Each digit of an air-driven hand has an outer jaw made of nested pieces. You design the second piece from the root; five a year.

Datum: the rear pivot, x toward the tip, z toward the jaw's back. The root piece is a channel, 13.06 mm wide inside, with its roof 4.9 mm above the pivot. M2 screws enter from both sides on the pivot axis. Your part must stand bowed 16 degrees to the root, its tip leaning away from the jaw's back and toward the other jaw, held without play. An M2.5 screw comes down through the root's roof, 9 mm behind the pivot; the root's space ends 13.6 mm behind it.

At x = 26.5, z = -0.7 the next piece, 10 mm wide, pivots inside yours on M2 screws. Its tail presses up on a roof at z = 2.3, drawn by an M2 screw from the back at x = 21.

A 20 N load acts up to 75 mm ahead of the rear pivot, from either side.

The bow has to hold against loads from both sides, so I don't trust pivot friction. Behind the pivot the part has a tail with a flat seat, cut at 16 degrees, which the root's screw draws up against the root's roof. One direction of load presses the seat home; the other pulls the screw with 20 x 75 / 9 = 167 N. The M2.5 thread runs square to the seat, right through the tail.

The part is milled from aluminium 6061-T6 and anodised grey. It is 13 mm wide, 0.06 mm less than the root. A pocket 10.06 mm wide, open toward the tip, takes the next piece and leaves 1.5 mm side walls and a 2.2 mm back. Its 2.1 mm corners suit a 4 mm cutter. Where the pocket starts, the load bends this section with 1.4 N m, about 28 MPa.

The rear pivot hole is tapped M2 from side to side; the front one is plain, 2.2 mm.

The part in build123d (millimetres):

```python
"""Jaw middle. A channel with a tail, which the root's back screw draws up against the root's roof."""

import math
from collections import namedtuple
from build123d import *

PITCH = {2: 0.4, 2.5: 0.45, 3: 0.5, 4: 0.7, 5: 0.8, 6: 1}  # ISO metric coarse
CLEAR = {2: 2.2, 2.5: 2.7, 3: 3.4, 4: 4.5, 5: 5.5}
DRILL_POINT = 118
NEST = 0.06  # play of one channel in the next
MID_BOW = 16
ROOT_PIVOT = 33
ROOT_ROOF = 4.9
ROOT_DRAW = 24
MID_W, MID_PIVOT, MID_PIVOT_Z = 13, 26.5, -0.7
MID_LOW, MID_ROOF, MID_TOP = -4.2, 2.3, 4.5
MID_TAIL, MID_TAIL_H, SEAT_BLEND = 11.5, 6, 3.2
MID_POCKET_X, MID_DRAW = 5, 21
END_W = 10
NY = (0, -1, 0)
NZ = (0, 0, -1)
UP = (Align.CENTER, Align.CENTER, Align.MIN)


def sin(angle):
    return math.sin(math.radians(angle))


def cos(angle):
    return math.cos(math.radians(angle))


def polar(r, angle):
    return r * cos(angle), r * sin(angle)


def point(frame, x=0, y=0, z=0):
    return tuple((frame * Pos(x, y, z)).position)


def heading(frame, way):
    return tuple((frame * Pos(way)).position - frame.position)


def facing(at, way, x_dir=None):
    """A place at a point, with its Z along way."""
    return Location(Plane(origin=at, x_dir=x_dir, z_dir=way))


Bore = namedtuple("Bore", "kind at way d depth sink blind")


def drilled(at, way, d, depth, sink=0):
    return Bore("drill", at, way, d, depth, sink, False)


def tapped(at, way, d, depth, blind=False):
    return Bore("tap", at, way, d, depth, 0, blind)


def pilot(bore):
    """Diameter and full depth of the drill that goes before a tap or reamer."""
    if bore.kind == "tap":
        return round(bore.d - PITCH[bore.d], 2), bore.depth + 2 * PITCH[bore.d] * bore.blind
    return (round(bore.d - 0.19, 1), bore.depth + bore.blind) if bore.kind == "ream" else (bore.d, bore.depth)


def rod(at, way, d, long, mode=Mode.ADD):
    with Locations(facing(at, way)):
        Cylinder(d / 2, long, align=UP, mode=mode)


def slab(x, y, z, mode=Mode.ADD):
    """A box between two values on each axis; a single number is a width about the middle."""
    spans = [sorted(v) if isinstance(v, tuple) else (-v / 2, v / 2) for v in (x, y, z)]
    with Locations(tuple(low for low, high in spans)):
        Box(*(high - low for low, high in spans), align=Align.MIN, mode=mode)


def cut(bores):
    for bore in bores:
        rod(bore.at, bore.way, bore.d, bore.depth, Mode.SUBTRACT)
        with Locations(facing(bore.at, bore.way)):
            if bore.sink:
                Cone(bore.sink / 2, bore.d / 2, (bore.sink - bore.d) / 2, align=UP, mode=Mode.SUBTRACT)
            if bore.blind:
                d, depth = pilot(bore)
                Cylinder(d / 2, depth, align=UP, mode=Mode.SUBTRACT)
                with Locations((0, 0, depth)):
                    Cone(d / 2, 0, d / 2 / math.tan(math.radians(DRILL_POINT / 2)), align=UP, mode=Mode.SUBTRACT)


def corners(sketch, *near):
    """The sketch's corners nearest to these points."""
    return [sketch.vertices().sort_by_distance((*p, 0))[0] for p in near]


def tail(bow, top, roof, long, high):
    """Three corners of a channel's tail, whose flat seat lies under the roof of the channel round it when it stands at this bow: the seat's start on the back, its end, and the corner below."""
    return [((top * cos(bow) - roof) / sin(bow), top), *[point(Rot(0, -bow, 0), -long, 0, z)[::2] for z in (roof, roof - high)]]


def draw_thread(bow, back, roof, d, depth):
    """Square to the seat, so far back from the pivot."""
    return tapped(point(Rot(0, -bow, 0), -back, 0, roof), heading(Rot(0, -bow, 0), NZ), d, depth)


def middle_bores(side):
    return [
        tapped((0, MID_W / 2, 0), NY, 2, MID_W),
        drilled((MID_PIVOT, MID_W / 2, MID_PIVOT_Z), NY, CLEAR[2], MID_W),
        drilled((MID_DRAW, 0, MID_TOP), NZ, CLEAR[2], MID_TOP - MID_ROOF),
        draw_thread(side * MID_BOW, ROOT_PIVOT - ROOT_DRAW, ROOT_ROOF, 2.5, MID_TAIL_H + 1.2),
    ]


side = 1

eye, seat = MID_PIVOT_Z - MID_LOW, tail(side * MID_BOW, MID_TOP, ROOT_ROOF, MID_TAIL, MID_TAIL_H)
with BuildPart() as middle:
    with BuildSketch(Plane.XZ) as outline:
        with BuildLine():
            nose = (MID_PIVOT + polar(eye, 30)[0], MID_PIVOT_Z + polar(eye, 30)[1])
            Polyline(nose, (MID_PIVOT + 1, MID_TOP), *seat, (0, MID_LOW), (MID_PIVOT, MID_LOW))
            ThreePointArc((MID_PIVOT, MID_LOW), (MID_PIVOT + eye, MID_PIVOT_Z), nose)
        make_face()
        fillet(corners(outline, seat[0]), SEAT_BLEND)
    extrude(amount=MID_W / 2, both=True)
    with BuildSketch(Plane.XY.offset(MID_ROOF)):
        with Locations((MID_POCKET_X, 0)):
            RectangleRounded(2 * MID_PIVOT, END_W + NEST, 2.1, align=(Align.MIN, Align.CENTER))
    extrude(amount=-MID_W, mode=Mode.SUBTRACT)
    slab((MID_PIVOT + 1.2, 2 * MID_PIVOT), END_W + NEST, 2 * MID_W, Mode.SUBTRACT)
    cut(middle_bores(side))

result = middle.part
```
